- Lower front shell of an 80 kg indoor robot. When it touches something it moves back 6 mm and trips two switches.
- Datum: floor under the drive axle, on the centre line.
- Two guide lugs, 42 wide and 38 high, are bonded inside; their rods run lengthways at x ±188, z 131.
- A ledge of ABS, 9 wide and 4 thick, is bonded inside along the top edge, z 174 to 178. It stiffens the shell between the rods.
- Above z 180 a laser scanner needs a free view all along the front.
- A low range finder, 50 wide, faces forward 325 ahead of the axle. In front of it the view must be open up to z 80, over 200 mm.
- Side covers begin 229 ahead of the axle, 240 from the centre line.
- Thresholds of 10 mm and charging contacts 36 above the floor pass underneath.
- Room: 255 to each side, 365 ahead of the axle.
- A touch of 50 N must work the switches; harder knocks end on a deck edge behind. 360 a year.

The shell is nearly 500 mm wide and needed only in small numbers, so I vacuum-form it from ABS with a finished wall of 4 mm. A form costs far less than an injection mould of this size, and ABS takes knocks without splintering.

In plan it is an arc of about 308 to 333 mm radius, 494 mm wide, so a touch anywhere across the front meets it. It stands from z 46 to 178: 10 mm above the charging contacts and 2 mm under the scanner's view. The lower edge is tucked back by about 7 mm, which also lets the sheet leave its form.

A routed notch in the lower edge opens the range finder's view. It is 262 mm wide at the bottom and 236 mm towards the top at z 83, with 22 mm corner radii that leave no sharp start for a crack.

CAD program (CadQuery, mm):

```python
"""Bumper."""

import cadquery as cq

COVER_T = 4
BUMPER_ROWS = ((25, 340, 302), (85, 345, 319), (145, 348, 330), (205, 349, 336))
BUMPER_HALF = 247
BUMPER_LOW = 46
BUMPER_TOP = 178
NOTCH_LOW_W, NOTCH_TOP_W, NOTCH_Z, NOTCH_R = 262, 236, 83, 22


def block(x0, x1, y0, y1, z0, z1):
    return (
        cq.Workplane("XY")
        .box(x1 - x0, y1 - y0, z1 - z0, centered=False)
        .translate((x0, y0, z0))
    )


def nose(rows, inset=0):
    circles = [
        cq.Wire.makeCircle(radius - inset, cq.Vector(0, radius - reach, z), cq.Vector(0, 0, 1))
        for z, reach, radius in rows
    ]
    return cq.Workplane(obj=cq.Solid.makeLoft(circles))


def bumper_notch():
    low, top = NOTCH_LOW_W / 2, NOTCH_TOP_W / 2
    corners = [
        (-low, 20),
        (low, 20),
        (low, BUMPER_LOW - 1),
        (top, NOTCH_Z),
        (-top, NOTCH_Z),
        (-low, BUMPER_LOW - 1),
        (-low, 20),
    ]
    return cq.Sketch().polygon(corners).vertices(">Y").fillet(NOTCH_R)


cover = (
    nose(BUMPER_ROWS)
    .cut(nose(BUMPER_ROWS, COVER_T))
    .intersect(block(-BUMPER_HALF, BUMPER_HALF, -400, -100, BUMPER_LOW, BUMPER_TOP))
    .cut(cq.Workplane("XZ").placeSketch(bumper_notch()).extrude(400))
)

result = cover
```
